Two micro switches mark the ends of a lamp lift's travel, and each needs a mount: 600 a year.

Take the point midway between the switch's two mounting holes as datum. The holes are 9.5 mm apart along the lift's travel and take M2 x 10 screws. The switch's body is 19.8 mm long and 6.4 mm thick, and its roller faces a passing cam.

The mount sits on the narrow edge of the lift's upright. That edge is 10 mm wide, and its middle lies 7.5 mm from the datum, on the side away from the cam. It has two M3 threads, 17 and 29 mm along the travel from the datum. One switch has them above it, the other below.

A technician sets the switch about 1 mm towards or away from the cam, working from the side through a door with the switch in place. The roller's force is below 1 N.

With so little force, the setting is what shapes this part. It is a flat plate of 5052, 45 x 20 mm and 3 mm thick, laser-cut and tumbled.

Two slots for the M3 screws point towards the cam and allow 1.2 mm each way. Two screws, 12 mm apart, keep the switch from turning once they are tight. The slots alone don't: with both screws loose, 2.4 mm of slide over 12 mm lets the plate swing about 11° towards the cam. So the technician holds its long edges parallel to the upright while tightening. The nearer screw's head stays about 4 mm clear of the switch body, so a key reaches it from the side with the switch fitted.

The switch's own holes are tapped M2 through the plate. A 10 mm screw passes the 6.4 mm body and uses the full 3 mm of thread, with no loose nuts behind.

A flat plate can be turned over, so the same piece serves the switch with its threads above and the one with its threads below.

The model, in CadQuery:

```python
"""Switch bracket. About the switch's holes; its slots set the switch toward the cam."""

import cadquery as cq

MAST_X = 110
MAST_T = 10
SLIDER_H = 16
CARRIAGE = (25, 106, 40)
SCREW_X = MAST_X - SLIDER_H - CARRIAGE[0] / 2
SWITCH_HOLES = 9.5
SWITCH_PRESSED = 13.5
CAM_X = SCREW_X + CARRIAGE[0] / 2
SWITCH_X = CAM_X + SWITCH_PRESSED
SWITCH_BRACKET, SWITCH_BRACKET_AT, SWITCH_BRACKET_T, SWITCH_SLOTS, SWITCH_SETTING = (45, 20), (-12.5, -4.5), 3, (-17, -29), 2.4
CLEAR = {2: 2.4, 3: 3.4, 4: 4.5, 5: 5.5, 6: 6.6, 10: 11, 12: 13.5}
MAST_MIDDLE = MAST_X + MAST_T / 2

SWITCH_PLATE_HOLES = [(i * SWITCH_HOLES / 2, 0) for i in (-1, 1)]

result = (
    cq.Workplane("XY")
    .box(*SWITCH_BRACKET, SWITCH_BRACKET_T, centered=(True, True, False))
    .edges("|Z")
    .fillet(2)
    .translate((*SWITCH_BRACKET_AT, 0))
    .pushPoints([(slot, SWITCH_X - MAST_MIDDLE) for slot in SWITCH_SLOTS])
    .slot2D(SWITCH_SETTING + CLEAR[3], CLEAR[3], 90)
    .cutBlind(SWITCH_BRACKET_T)
    .pushPoints(SWITCH_PLATE_HOLES)
    .circle(2 / 2)
    .cutBlind(SWITCH_BRACKET_T)
)
```
